A gantry's ram must stop at a height that the fitter can reset when the gripper changes. Design the stop that is clamped to the ram's flat back, over a T-slot with an 11 mm neck, by two M10 screws into a nut 45 mm long in the slot. It comes down on three buffers, 20 mm in diameter and 24 mm apart, in a row across the ram and centred on the slot; their centres lie 33 mm from the ram's face. The ram and its load weigh 58 kg and arrive, if the drive fails to brake them, at up to 1 m/s, and the buffers yield 12 mm. An inductive sensor beside the ram must detect the stop's end face. 150 are needed a year, for use in oil mist.

The three buffers span 2 x 24 + 20 = 68 mm, so the block is 68 mm wide and loads them all fully. Their far edge lies 43 mm from the ram; a depth of 45 mm covers it.

Stopping takes (29 + 6.8) J over 12 mm, about 3 kN on average. Two M10 screws at 45 N m clamp with about 50 kN, and at a friction of 0.15 on two faces the stop slips only at 15 kN. That leaves room for the buffers' peak, and friction lets the fitter choose any height.

The block is 45 mm high, like the nut, with the screws 24 mm apart one above the other. It is sawn from bright square bar and drilled twice; the sawn ends and the holes are only deburred before plating, so that the block seats flat on the ram and is fit to handle.

Mild steel suits the inductive sensor, which sees aluminium from a shorter distance. Zinc plating keeps off rust.

The model, in CadQuery:

```python
"""Stop block. It lies on the ram with z = 0; its face y = 0 meets the buffers, and its end is the lower limit's dog."""

import cadquery as cq

M10_CLEAR = 11
STOP_W = 68
STOP_SIDE = 45
STOP_SCREWS_Z = 24

result = (
    cq.Workplane("XY")
    .box(STOP_W, STOP_SIDE, STOP_SIDE, centered=(True, False, False))
    .faces(">Z")
    .workplane(origin=(0, STOP_SIDE / 2, STOP_SIDE))
    .rarray(1, STOP_SCREWS_Z, 1, 2)
    .hole(M10_CLEAR)
)
```
